In a small speaker a soft lithium-polymer pouch cell, 37 x 25 x 5 mm, lies flat on the back wall, with the loudspeaker's steel magnet facing it. The magnet is a flat disc 28 mm across; measured from the middle of the cell's free face, its centre is 3 mm lower and its surface 3.5 mm away. Something must cushion the cell if the speaker falls 0.75 m from a desk, while the cell stays free to swell by at least a tenth of its thickness. It works at 0 to 40 °C, and 100,000 speakers are built a year.

The gap has to do two jobs: cushion a knock and leave room for swelling. A 2 mm pad of soft EVA foam uses part of it and leaves 1.5 mm free, which is 30% of the cell's thickness, so a swollen cell does not press on the magnet.

The pad is 22 x 18 mm and sits in the middle of the cell. It stays well inside the pouch's edges, and nearly all of it lies behind the magnet, where a blow would come.

Self-adhesive strip of stock thickness, cut with a steel-rule die, needs no mould and no separate glue. The corners have a 2 mm radius, which suits the bent rule and makes them less likely to peel.

The model, in CadQuery:

```python
"""Foam pad. Soft EVA sponge that guards the cell in a knock; it stands 1.5 clear of the magnet, so the cell is free to swell"""

import cadquery as cq

PAD, PAD_R = (22, 18, 2), 2

result = (
    cq.Workplane("XY")
    .box(*PAD, centered=(True, True, False))
    .edges("|Z")
    .fillet(PAD_R)
)
```
